This cover closes the top, front and rear of an avionics box in a helicopter's nose, and a modem, a receiver and an inertial unit, 245 g in all, are taped on top of it. The box's floor is 1.2 mm thick, 110 mm long and 124 mm across, with side walls up to 72.5 mm above its underside; four pillars with M3 threads end at 72.8 mm, on a pattern 92 mm along by 100 mm across. Cables leave through rubber grommets for 20 mm holes: three bundles to the rear, 32 mm apart, and the battery's lead in front, all about 58 mm above the underside. The number wanted is 30 a year.

Front, roof and rear make one U of 1.2 mm sheet in 5052, laser-cut flat with all its holes and then folded twice. It drops over the open ends of the box and is held by four screws.

The U is 116 mm long outside and 113.6 inside, which leaves 1.8 mm to the floor at each end. It is 124 mm across, flush with the box's side walls. The roof lies on the pillars, and the front and rear walls reach down level with the floor's upper face.

The four 20 mm grommet holes have their centres 16 mm below the roof's outer face, or 58 mm above the underside. Three are in the rear wall at 0 and 32 mm to either side, and one is in the middle of the front. Cables therefore leave high above the board, with room to bend. The roof has four 3.4 mm holes for the pillars' screws.

The part in OpenSCAD (millimetres):

```openscad
// Box lid. Drawn upside down and across; the harness leaves by grommets in its rear wall, the battery's lead by one in front.

$fn = 96;
eps = 0.01;

SIDES = [1, -1];  // port, starboard
CLEAR_3 = 3.4;
BOX_T = 1.2;
BOX_PILLAR = 60;
BOARD_Z = BOX_T + 10;
BOX = [124, 116, BOARD_Z + 1.6 + BOX_PILLAR];
BOX_HOLES = [for (a = SIDES, b = SIDES) [a * 50, b * 46]];

BOX_BEND = 1.5;

BOX_PORTS = [-32, 0, 32];
PORT_D = 20;
PORT_DROP = 16;

// A rectangle from low to high, its two lower corners rounded.
module trough(width, low, high, radius) {
    hull() {
        for (s = SIDES)
            translate([s * (width / 2 - radius), low + radius])
                circle(r = radius);
        translate([-width / 2, high - 1])
            square([width, 1]);
    }
}

// A U of sheet, open toward +Z.
module channel(width, length, height) {
    rotate([90, 0, 0])
        linear_extrude(height = length, center = true)
            difference() {
                trough(width, 0, height, BOX_BEND + BOX_T);
                trough(width - 2 * BOX_T, BOX_T, height + eps, BOX_BEND);
            }
}

module lid() {
    difference() {
        channel(BOX[1], BOX[0], BOX[2]);

        for (p = BOX_HOLES)
            translate([p[1], p[0], -eps])
                cylinder(d = CLEAR_3, h = BOX_T + 2 * eps);

        for (y = BOX_PORTS)
            translate([0, y, PORT_DROP])
                rotate([0, 90, 0])
                    cylinder(d = PORT_D, h = BOX[1]);

        translate([0, 0, PORT_DROP])
            rotate([0, -90, 0])
                cylinder(d = PORT_D, h = BOX[1]);
    }
}

lid();
```
